This is the fixed internal gear of a 10:1 planetary stage, and also the spacer between two bearings. Heights are from its front face.
- Planets: three, 48 teeth, module 0.3, 20°, profile shift −0.3, 4 mm wide from 0.25 to 4.25, centres 9 mm from the axis. Sun: 12 teeth. Backlash at this mesh: 0.028 mm.
- Front bearing's flange: 34 mm across, bears on the front face. Rear bearing's flange: 34 × 1 mm, stands at 4.5.
- Front plate: 36 mm bore up to 3.8, which centres the gear, then a flat face inside a 46.2 mm rim. Two 2 mm dowels on a 42 mm circle at 15° and 195° end at 5.3.
- Retainer: flat face at 5.5. Its three M2 screws pass on a 40.5 mm circle at 90°, 210° and 330°.
- Clamping force must go through the bearing flanges only.
- Torque: 5.04 N·m at stall. Greased. Make 3,000 a year.

A 10:1 stage with a 12-tooth sun needs 108 teeth here. At stall each planet pushes with 5.04/(3 × 0.0162) = 104 N, which over 4 mm of module 0.3 is 86 MPa before the form factor. Quenched and tempered 42CrMo4 carries that without hardening after cutting, which could distort the 1.5 mm wall behind the teeth.

The blank is turned and the teeth are broached straight through. The recess for the rear bearing's flange is 34.4 mm, wider than the 32.97 mm tooth roots, so the broach runs out freely.

A 35.98 mm spigot centres the gear. Its 1.3 mm flange floats 0.2 mm clear on both sides, so the screws load only the bearings. The dowels enter radial notches 2.03 mm wide. These take torque and leave the distance between the dowels free. Across the line through both dowels they could still fight the spigot: there an m6 dowel, up to 2.008 mm thick, has 0.011 mm of play to each side, and the spigot 0.01 mm, together 0.021 mm. So the dowel holes in the plate and the notches in the gear must each lie within 0.01 mm of a line through their own part's axis.

CAD program (CadQuery, mm):

```python
"""Ring gear. Also the spacer between the output bearings' flanges. Its spigot centres it; two dowels in radial notches take only its torque."""

from math import acos, cos, degrees, pi, radians, sin, tan
import cadquery as cq

EDGE = 0.3
M2 = 2
M2_5 = 2.5
CLEAR = {M2: 2.2, M2_5: 2.7}
SLIP = 0.02
NOTCH_PLAY = 0.03
MODULE, PRESSURE_ANGLE, SHIFT = 0.3, 20, 0.3
BACKLASH = 0.028  # in each mesh; with the bushes' play, 14.5 arcmin at the output
SUN_TEETH = 12
PLANET_TEETH = 48
RING_TEETH = SUN_TEETH + 2 * PLANET_TEETH
PLANET_W, PLANET_FLOAT = 4, 0.1
RING_BORE, RING_D, RING_FLANGE_D, RING_FLANGE_T, RING_RECESS_D = 31.7, 36, 45, 1.3, 34.4
RING_PCD = 40.5
RING_SCREW_ANGLES = (90, 210, 330)
DOWEL_ANGLES = (15, 195)
DOWEL_D = 2
NOTCH_W, NOTCH_L = DOWEL_D + NOTCH_PLAY, 2  # length from the ring gear's rim to the centre of the round end
CLAMP_GAP = 0.2  # on both sides of the ring gear's flange, so that the ring screws bear on the output bearings alone
OUTPUT_BEARING, OUTPUT_BEARING_FLANGE = (25, 32, 4), (34, 1)  # a pair, back to back, one on each side of the gears
WASHER_T = 0.2
FLANGE_T = 1
LEG_H = PLANET_W + 2 * WASHER_T + PLANET_FLOAT
CAGE_Z = FLANGE_T + OUTPUT_BEARING[2]
LEG_TOP = CAGE_Z + LEG_H
RETAINER_Z = LEG_TOP + OUTPUT_BEARING_FLANGE[1]
RING_TOP = RETAINER_Z - CLAMP_GAP
RING_H = RING_TOP - CAGE_Z


def polar(r, angle):
    return r * cos(radians(angle)), r * sin(radians(angle))


def flank(teeth, shift, thicker, root_d, tip_d, steps=4):
    """(radius, half angle) up one involute flank; thicker is added to the tooth at the pitch circle."""
    alpha = radians(PRESSURE_ANGLE)
    base = MODULE * teeth / 2 * cos(alpha)
    at_base = (pi / 2 + 2 * shift * tan(alpha) + thicker / MODULE) / teeth + tan(alpha) - alpha
    low, high = (tan(acos(min(1, 2 * base / d))) for d in (root_d, tip_d))
    rolls = [low + (high - low) * k / steps for k in range(steps + 1)]
    radii = [base * (1 + roll ** 2) ** 0.5 for roll in rolls]
    return [(r, degrees(at_base - roll + acos(base / r))) for r, roll in zip(radii, rolls)]


def gear(teeth, shift, thicker, root_d, tip_d):
    """Outline of an involute gear with a tooth on +x."""
    side, pitch = flank(teeth, shift, thicker, root_d, tip_d), 360 / teeth
    foot, tip = side[0][1], side[-1][1]
    outline = cq.Workplane("XY").moveTo(*polar(root_d / 2, -foot))
    for k in range(teeth):
        mid = k * pitch
        outline = (
            outline
            .spline([polar(r, mid - half) for r, half in side[1:]], includeCurrent=True)
            .threePointArc(polar(tip_d / 2, mid), polar(tip_d / 2, mid + tip))
            .spline([polar(r, mid + half) for r, half in side[-2::-1]], includeCurrent=True)
            .threePointArc(polar(root_d / 2, mid + pitch / 2), polar(root_d / 2, mid + pitch - foot))
        )
    return outline.close()


RING_FORM = (RING_TEETH, -SHIFT, BACKLASH / 2, RING_BORE, MODULE * (RING_TEETH + 2.5 - 2 * SHIFT))

spigot_d, under = RING_D - SLIP, RING_H - RING_FLANGE_T

# half section, from (radius, z) corners
ring = (
    cq.Workplane("XZ")
    .polyline([
        (0, 0),
        (spigot_d / 2 - EDGE, 0), (spigot_d / 2, EDGE),
        (spigot_d / 2, under),
        (RING_FLANGE_D / 2 - EDGE, under), (RING_FLANGE_D / 2, under + EDGE),
        (RING_FLANGE_D / 2, RING_H), (RING_RECESS_D / 2, RING_H),
        (RING_RECESS_D / 2, LEG_H), (0, LEG_H),
    ])
    .close()
    .revolve(360, (0, 0, 0), (0, 1, 0))
)
ring = ring.cut(gear(*RING_FORM).extrude(LEG_H))

flange = cq.Workplane("XY", origin=(0, 0, under))
screw_holes = (
    flange
    .polarArray(RING_PCD / 2, RING_SCREW_ANGLES[0], 360, len(RING_SCREW_ANGLES))
    .circle(CLEAR[M2] / 2)
    .extrude(RING_FLANGE_T)
)
notches = (
    cq.Workplane("XY", origin=(0, 0, under))
    .polarArray(RING_FLANGE_D / 2, DOWEL_ANGLES[0], 360, len(DOWEL_ANGLES))
    .slot2D(2 * NOTCH_L + NOTCH_W, NOTCH_W)
    .extrude(RING_FLANGE_T)
)

result = ring.cut(screw_holes).cut(notches)
```
